- Links the output of a robot wrist's bend reducer to the housing that carries the tool. 400 a year.
- Datum: the bend axis and the reducer's output face; the housing's pad lies in the same plane.
- Reducer: a spigot 100 mm across and 4 high, eight M10 threads on a 142 mm circle, and a face O-ring just outside the spigot. The arm closes the reducer's grease room, which is filled from this side.
- Pad: centre 147 mm below the axis, 124 x 56 mm. It has four M12 threads at ±44 and ±14 mm and two 10 mm dowels at ±16.
- Torque: 1,400 N m rated and 3,740 N m at the drive's peak, both ways.
- The outer face carries a hose bracket on two M8 screws, 36 mm apart on the axis. A 6 mm gauge pin must find the arm's zero at its rim.

Both joints lie in one plane, so the arm can be a flat plate milled on one side only. I sand-cast it in ductile iron, 24 mm thick: a 180 mm disc that tapers to the pad. At the upper pad screws, 1,400 N m gives about 26 MPa and the peak about 70, which the iron bears.

The pad's four screws sit 46 mm from its centre, so each must hold 7.6 kN by friction at the rated torque and 20 kN at the peak. An M12 screw of class 12.9, tightened to about 70 kN, holds some 10 kN on bare iron, so a bare joint would slip at the peak. I therefore put a diamond-coated friction shim 0.1 mm thick between arm and pad, with both faces free of oil; at a friction of 0.4 each screw then holds 28 kN. To make room for the shim, the arm's face is milled 0.1 mm deeper from 100 mm below the axis down to its foot. The dowels only locate the arm: 32 mm apart, they would take 44 kN each at the rated torque, about 560 MPa in shear. One hole is reamed to 10 mm and the other to 10.1, because the reducer's spigot also centres the arm.

The spigot's recess is 5 mm deep for a 4 mm spigot. That 1 mm gap leads grease inwards from an M10 nipple port, 36 mm above the axis. Nothing else breaks through inside the O-ring. Sunk screw heads keep the outer face clear for the bracket.

The model, in CadQuery:

```python
"""Bend arm. The bend axis is the y axis, z points up, and the reducer's output face lies at y = 135."""

import math
import cadquery as cq


def near(y, x=0, z=0):
    return cq.Plane((x, y, z), (1, 0, 0), (0, -1, 0))


def far(y, x=0, z=0):
    return cq.Plane((x, y, z), (1, 0, 0), (0, 1, 0))


def polar(r, angle):
    return r * math.cos(math.radians(angle)), r * math.sin(math.radians(angle))


def circle(pcd, count):
    """The places of a ring of screws, which straddle the x axis."""
    return [polar(pcd / 2, (k + 0.5) * 360 / count) for k in range(count)]


def grid(us, vs):
    return [(u, v) for u in us for v in vs]


def both(size):
    return -size, size


PITCH = {2: 0.4, 3: 0.5, 4: 0.7, 5: 0.8, 6: 1, 8: 1.25, 10: 1.5, 12: 1.75, 16: 2, 20: 2.5, 24: 3, 9.7: 0.907, 13.2: 1.337}  # the last: G1/8, G1/4
CLEARANCE = {3: 3.4, 4: 4.5, 5: 5.5, 6: 6.6, 8: 9, 10: 11, 12: 13.5, 16: 17.5, 20: 22}
SLIP = 0.1  # round a dowel that only clocks a piece which a spigot or another dowel centres
LEAD_IN = 0.5
DRAFT = 1.5
PORT_THREAD_L = 11
WRIST_REDUCER_OUT_Z = 60
WRIST_REDUCER_OUT_PCD, WRIST_REDUCER_OUT_COUNT, WRIST_REDUCER_OUT_SCREW = 142, 8, 10
WRIST_REDUCER_SPIGOT_D = 100
SPIGOT_L = 4
BRACKET_SCREWS = [(-18, 0), (18, 0)]
BEND_SEAT_Y = 75
TWIST_SEAT_Z = -176
BEND_ARM_Y, BEND_ARM_T, BEND_ARM_R = BEND_SEAT_Y + WRIST_REDUCER_OUT_Z, 24, 90
PAD_Z = -147
PAD_W = 124
PAD_SCREWS, PAD_DOWELS = grid(both(44), both(14)), [(-16, 0), (16, 0)]
PAD_STEP_Z, FRICTION_SHIM_T = -100, 0.1  # below this height the milled face lies deeper, by the shim between arm and pad


def pilot_drill(d, depth, kind):
    """Diameter and depth of the drill that goes before a tap or reamer."""
    if kind == "ream":
        return round(d) - (0.2 if d <= 13 else 0.5), depth + 2
    return round(d - PITCH[d] + 0.01, 1), depth + 2 * PITCH[d]


def drill(plane, spots, d, depth, kind):
    """Cutters for tapped or reamed holes, with the pointed end of the pilot drill."""
    pilot_d, pilot_depth = pilot_drill(d, depth, kind)
    full_depth = PORT_THREAD_L if kind == "tap port" else depth
    tip = pilot_depth + pilot_d / 2 / math.tan(math.radians(70))
    hole = (
        cq.Workplane("XZ")
        .polyline([
            (0, 0), (d / 2, 0), (d / 2, -full_depth),
            (pilot_d / 2, -full_depth), (pilot_d / 2, -pilot_depth), (0, -tip),
        ])
        .close()
        .revolve(360, (0, 0), (0, 1))
        .val()
    )
    return cq.Workplane(plane).pushPoints(spots).eachpoint(lambda loc: hole.moved(loc), True)


# a cast wall: drafted, with its far edge rounded
shape = (
    cq.Sketch()
    .circle(BEND_ARM_R)
    .polygon([
        polar(BEND_ARM_R - 1, 190),
        (-PAD_W / 2, TWIST_SEAT_Z - 2),
        (PAD_W / 2, TWIST_SEAT_Z - 2),
        polar(BEND_ARM_R - 1, -10),
        polar(BEND_ARM_R - 1, 190),
    ])
    .clean()
    .vertices("<Y")
    .fillet(10)
    .reset()
)
near_rim = shape.faces().val().outerWire()
far_rim = near_rim.offset2D(-BEND_ARM_T * math.tan(math.radians(DRAFT)), "intersection")[0]
far_rim = far_rim.moved(cq.Location((0, 0, -BEND_ARM_T)))
skin = cq.Solid.makeLoft([near_rim, far_rim]).moved(cq.Location(near(BEND_ARM_Y)))
arm = cq.Workplane(obj=skin).faces(">Y").edges().fillet(4)

foot = TWIST_SEAT_Z - 10  # clear of the arm's end
arm = arm.cut(
    cq.Workplane("XY", origin=(-BEND_ARM_R, BEND_ARM_Y, foot))
    .box(2 * BEND_ARM_R, FRICTION_SHIM_T, PAD_STEP_Z - foot, centered=False)
)

# reducer's spigot
spigot_r = WRIST_REDUCER_SPIGOT_D / 2
arm = arm.cut(
    cq.Workplane("XY", origin=(0, BEND_ARM_Y, 0))
    .polyline([
        (0, 0), (spigot_r + LEAD_IN, 0), (spigot_r, LEAD_IN),
        (spigot_r, SPIGOT_L + 1), (0, SPIGOT_L + 1),
    ])
    .close()
    .revolve(360, (0, 0), (0, 1))
)

# reducer and pad screws
far_face = far(BEND_ARM_Y + BEND_ARM_T)
arm = (
    arm.copyWorkplane(cq.Workplane(far_face))
    .pushPoints(circle(WRIST_REDUCER_OUT_PCD, WRIST_REDUCER_OUT_COUNT))
    .cboreHole(CLEARANCE[WRIST_REDUCER_OUT_SCREW], 18, 10)
)
arm = (
    arm.copyWorkplane(cq.Workplane(far(BEND_ARM_Y + BEND_ARM_T, 0, PAD_Z)))
    .pushPoints(PAD_SCREWS)
    .cboreHole(CLEARANCE[12], 20, 12)
)

# pad dowels
for spot, d in zip(PAD_DOWELS, (10, 10 + SLIP)):
    arm = arm.cut(drill(near(BEND_ARM_Y, 0, PAD_Z), [spot], d, 12, "ream"))

# For a grease nipple, or for the plug that is taken out to let the old grease go.
arm = arm.cut(drill(far_face, [(0, -36)], 10, BEND_ARM_T - SPIGOT_L - 1, "tap port"))

# bracket
arm = arm.cut(drill(far_face, BRACKET_SCREWS, 8, 12, "tap"))

# Both rims of a joint have a zero hole. They line up at the axis' zero, where a gauge with two pins enters them.
arm = arm.cut(cq.Workplane("YZ", origin=(-BEND_ARM_R, BEND_ARM_Y + 10, 0)).circle(6 / 2).extrude(8))

result = arm
```
